Wanted: the firm but yielding body of a prosthetic fingertip, which gives shape under a thin rubber cover.

Datum is the point where the finger bends; measure along the tip's own axis, which leans 35° from the finger. It is glued over a metal blade on that axis, 4.5 mm deep (back to palm) and 4 mm wide, with a round end at 15.5 mm. On its back and palm sides the blade runs into the sleeve's end in fillets of 2.1 mm radius. The blade has 2.2 mm cross holes at 6.4, 9.8 and 13.2 mm.

Its base sits on the end of a sleeve 11.4 mm deep and 12 mm wide, cut on the mitre, 17.5° off square to the tip's axis. The outside must carry on from that sleeve without a step that would catch the cover, and may reach 21 mm, as the cover's own outside ends at 22.3 mm. The thumb presses on the pad with up to 160 N at 15 mm. Sweat can creep under the cover. One per finger, 300 a year.

The piece must give a little under the thumb yet keep its shape, so it is TPU. All fingers take the same tip, which makes a small injection mould sensible. It parts on the mitred base, so the whole outside comes from one cavity and no seam runs over the pad. The back swells about 0.4 mm past the base, so the cavity must draw off about 4° toward the back from the blade's axis; straight along the blade it would catch there.

The section starts at the sleeve's own 11.4 × 12 mm at the mitre, centred on the axis, and lies at most 0.05 mm outside it. The cover comes on from the tip: with a base of about 11 × 11.6 mm, just inside the sleeve's outline, its mouth would meet the sleeve's edge, which would stand out 0.15 mm at the back, 0.2 mm at the sides and 0.45 mm on the palm side. Past the mitre the palm side falls quickly, to leave the cover its thickness inside the bend. The cover's designer is asked to open its inside to this base. The section tapers to 9.2 × 10.5 mm and closes in a dome, 20.2 mm from the bend. The section also drifts 1.5 mm toward the back, like a real fingertip. That leaves about 1.2 mm of TPU over the blade at the thinnest place on the pad, so the metal carries the 160 N and the TPU only spreads it.

The socket for the blade is 0.05 mm larger all round, for the glue.

The part in CadQuery (millimetres):

```python
"""Fingertip."""

import math
import cadquery as cq

DEPTH = 11.4
SEAM_X = 7.2
CUTTER_R = 2.1  # inside corners left by a 4 mm end mill
BEND_X, BEND = 27, 35
CORE_LENGTH, CORE_DEPTH, CORE_WIDTH = 15.5, 4.5, 4
BOND = 0.05  # glue line under the fingertip
# The first two rows carry on from the sleeve's 11.4 x 12 at the mitre, and never lie inside it there
FINGERTIP = [(-3, 0.2, 0, 11.9, 12.1, 2), (2, 0, 0, 11.4, 12, 2), (4.5, -0.45, 0, 10.7, 11.4, 2.6), (9, -0.9, 0, 10.1, 11.1, 3.3), (16.1, -1.5, 0, 9.2, 10.5, 4.1)]
FINGERTIP_END = 4.1


def polar(radius, angle):
    """The point at that radius and angle."""
    a = math.radians(angle)
    return cq.Vector(radius * math.cos(a), radius * math.sin(a), 0)


def on_tip(along):
    """A point along the fingertip's axis."""
    return cq.Vector(BEND_X, 0, 0) + polar(along, BEND)


def smooth(rows, count):
    """Rows at even steps on curves that pass through the given rows and never overshoot them."""
    steps = [math.hypot(b[0] - a[0], b[1] - a[1], (b[3] - a[3]) * 0.7) for a, b in zip(rows, rows[1:])]
    rates = [[(v - u) / h for u, v in zip(a, b)] for a, b, h in zip(rows, rows[1:], steps)]
    slopes = [rates[0], *([2 * p * q / (p + q) if p * q > 0 else 0 for p, q in zip(a, b)] for a, b in zip(rates, rates[1:])), rates[-1]]
    out = []
    for i in range(count):
        s, k = i * sum(steps) / (count - 1), 0
        while k < len(steps) - 1 and s > steps[k]:
            s, k = s - steps[k], k + 1
        t, h = s / steps[k], steps[k]
        out.append([(1 + 2 * t) * (1 - t) ** 2 * a + t * (1 - t) ** 2 * h * p + t * t * (3 - 2 * t) * b + t * t * (t - 1) * h * q
                    for a, b, p, q in zip(rows[k], rows[k + 1], slopes[k], slopes[k + 1])])
    return out


def finger_form(rows, end, count):
    """A loft through rounded rectangles, closed by a dome that is `end` long."""
    x, y, lean, depth, width, radius = rows[-1]
    dome = []
    for size in (0.95, 0.85, 0.7, 0.5, 0.3, 0.12):
        reach = polar(end * math.sqrt(1 - size ** 2), lean)
        dome.append((x + reach.x, y + reach.y, lean, depth * size, width * size, radius * size))
    sections = []
    for x, y, lean, depth, width, radius in smooth(rows + dome, count):
        plane = cq.Plane((x, y, 0), polar(1, lean + 90), polar(1, lean))
        section = cq.Face.makePlane(width, depth)  # depth along the plane's x
        section = section.fillet2D(radius, section.Vertices())
        sections.append(section.moved(plane.location).outerWire())
    return cq.Workplane(obj=cq.Solid.makeLoft(sections))


def core_form(grow=0.0):
    """Sleeve and core; the sleeve ends on the mitre of the bend."""
    lean = DEPTH / 2 * math.tan(math.radians(BEND / 2))
    sleeve = (
        cq.Workplane("XY")
        .polyline([(SEAM_X, -DEPTH / 2), (BEND_X + lean, -DEPTH / 2), (BEND_X - lean, DEPTH / 2), (SEAM_X, DEPTH / 2)])
        .close()
        .extrude(CORE_WIDTH / 2 + grow, both=True)
    )
    # The blade that carries the fingertip
    middle = on_tip((CORE_LENGTH - CORE_DEPTH) / 2)
    height = CORE_DEPTH + 2 * grow
    blade = (
        cq.Workplane("XY")
        .center(middle.x, middle.y)
        .slot2D(CORE_LENGTH + height, height, BEND)
        .extrude(CORE_WIDTH / 2 + grow, both=True)
    )
    return (
        sleeve.union(blade)
        .edges("|Z")
        .sort(lambda e: (e.Center() - cq.Vector(BEND_X, 0, 0)).Length)[:2]
        .fillet(CUTTER_R)
    )


def fingertip_form():
    """The fingertip's outside along its own axis, from the mitre on."""
    mitre = cq.Plane((0, 0, 0), (0, 0, 1), polar(1, -BEND / 2))
    beyond = cq.Workplane(mitre).rect(60, 60).extrude(60)
    return finger_form(FINGERTIP, FINGERTIP_END, 22).intersect(beyond)


# Glued over the core, under the grip cover
core = core_form(BOND).translate((-BEND_X, 0, 0)).rotate((0, 0, 0), (0, 0, 1), -BEND)
result = fingertip_form().cut(core)
```
